A dial is bolted to this rotating part, which joins it to a turret inside an indexer. Heights in mm, forward from the front face of the turret bearing's inner ring.

- Turret: 250 centring nose ending at height 6, twelve M10 holes and one 12 diamond pin on a 205 circle. Two O-rings in the nose's end face, of 175 and 230 bore, keep oil from these holes.
- Bearing inner ring: 250 to 280. It must be held down on the turret.
- Housing seal: its lip runs on 275, between heights 11 and 27, and is fitted first.
- Dial: 230 recess, 6 deep, eight M12 and two 10 pins on a 250 circle.
- A fixed 150 tube passes through, sealed by a lip seal of 180 × 15 fitted from the front.
- 1,200 N m reversing, 14.8 kN thrust, 11.9 kN radial.
- Dust outside, oil inside; 120 a year.

Torque reverses at every step, so the joint to the turret must hold by friction. Twelve M10 screws at about 20 kN each give 12 × 20 × 0.12 × 0.1025 = 2.95 kN m, about two and a half times the load. The pin only fixes the angle. The heads lie in counterbores 12.5 mm deep.

A rim reaches down round the nose to the bearing. It is ground to reach 0.04 mm past the inner ring's front face, so the screws clamp the ring and it cannot creep. Their 240 kN shorten the ring by less than 0.01 mm; the flange bends for the rest. The 250.04 mm bore inside the rim centres the part.

The housing seal is already in place at assembly. A cone therefore grows from 264 to 275 mm over 11 mm and opens its lip. The dial face is at height 42, with the 230 mm spigot standing 5 mm above it. The tube's seal sits in a 180 mm bore, open to the front.

I turn it from C45 and induction harden only the seal track, which is then ground.

The part in OpenSCAD (millimetres):

```openscad
// Output flange. Z runs forward from the indexer's base; the inner ring's front face, height 0 in the brief, is at z = 248.

$fn = 96;

eps = 0.01;

SLIP = 0.04;
GAP = 0.5;
EDGE = 1;
PITCH = 1.75;  // M12
TAP_DRILL = 10.2;  // M12
RUN_OUT = 3;
CLEARANCE = 11;  // M10
JACK_D = 10;
COUNTERBORE = 18;  // M10
SINK = 12.5;  // M10
FLANGE_D = 275;
FLANGE_H = 290;
SPIGOT_D = 230;
SPIGOT_H = 295;
BEARING_BORE = 250;
BEARING_W = 25;
BEARING_H = 223;
BEARING_TOP = BEARING_H + BEARING_W;
NIP = 0.04;  // the flange's rim is ground to reach so far past the measured inner ring's front face
CLAMP_H = BEARING_TOP - NIP;
TURRET_BORE = 164;
NOSE_H = 254;
// hole circles: diameter, count, start angle
DIAL_SCREWS = [250, 8, 22.5];
DIAL_PINS = [250, 2, 0];
DIAL_PIN_D = 10;
DIAL_DEPTH = 20;
FLANGE_SCREWS = [205, 12, 15];
DOWELS = [FLANGE_SCREWS[0], 1, 0];
DOWEL_D = 12;
TUBE_D = 150;
TUBE_SEAL = [TUBE_D, 180, 15];
OUTPUT_LEAD = [264, 11];
TUBE_SEAL_H = 284;
FLANGE_OUTSIDE = [
    [OUTPUT_LEAD[0], CLAMP_H],
    [FLANGE_D, BEARING_TOP + OUTPUT_LEAD[1]],
    [FLANGE_D, FLANGE_H, EDGE],
    [SPIGOT_D, FLANGE_H],
    [SPIGOT_D, SPIGOT_H, GAP]
];
FLANGE_INSIDE = [
    [TUBE_SEAL[1], SPIGOT_H, EDGE],
    [TUBE_SEAL[1], TUBE_SEAL_H - TUBE_SEAL[2]],
    [TURRET_BORE, TUBE_SEAL_H - TUBE_SEAL[2]],
    [TURRET_BORE, NOSE_H],
    [BEARING_BORE + SLIP, NOSE_H],
    [BEARING_BORE + SLIP, CLAMP_H, GAP]
];

// Revolves an outline of (diameter, z) corners about Z; a third number chamfers that corner.
module turned(steps) {
    rotate_extrude($fn = 360)
        polygon(chamfered(steps));
}

// The plain (radius, z) corners of such an outline.
function chamfered(steps) =
    let (n = len(steps))
    [for (i = [0 : n - 1])
        let (s = steps[i], p = [s[0] / 2, s[1]])
        each (len(s) < 3 ? [p] : [
            for (j = [i + n - 1, i + 1])
                let (other = steps[j % n], q = [other[0] / 2, other[1]])
                p + (q - p) * s[2] / norm(q - p)
        ])
    ];

// Places its children on a hole circle.
module on_circle(pattern, z = 0) {
    for (i = [0 : pattern[1] - 1])
        rotate([0, 0, pattern[2] + i * 360 / pattern[1]])
            translate([pattern[0] / 2, 0, z])
                children();
}

// Two M10 holes on a screw circle, to lift the piece and press it off its seat
function jacking_holes(screws) = [screws[0], 2, 90];

// A hole down from the origin.
module hole(d, depth) {
    translate([0, 0, -depth])
        cylinder(d = d, h = depth + eps);
}

module tapped(size, depth) {
    hole(size, depth);
    hole(TAP_DRILL, depth + RUN_OUT * PITCH);
}

through = SPIGOT_H - CLAMP_H + 1;

difference() {
    turned(concat(FLANGE_OUTSIDE, FLANGE_INSIDE));

    on_circle(FLANGE_SCREWS, SPIGOT_H) {
        hole(CLEARANCE, through);
        hole(COUNTERBORE, SINK);
    }
    on_circle(DOWELS, SPIGOT_H)
        hole(DOWEL_D, through);
    on_circle(jacking_holes(FLANGE_SCREWS), SPIGOT_H)
        hole(JACK_D, through);
    on_circle(DIAL_SCREWS, FLANGE_H)
        tapped(12, DIAL_DEPTH);
    on_circle(DIAL_PINS, FLANGE_H)
        hole(DIAL_PIN_D, DIAL_DEPTH);
}
```
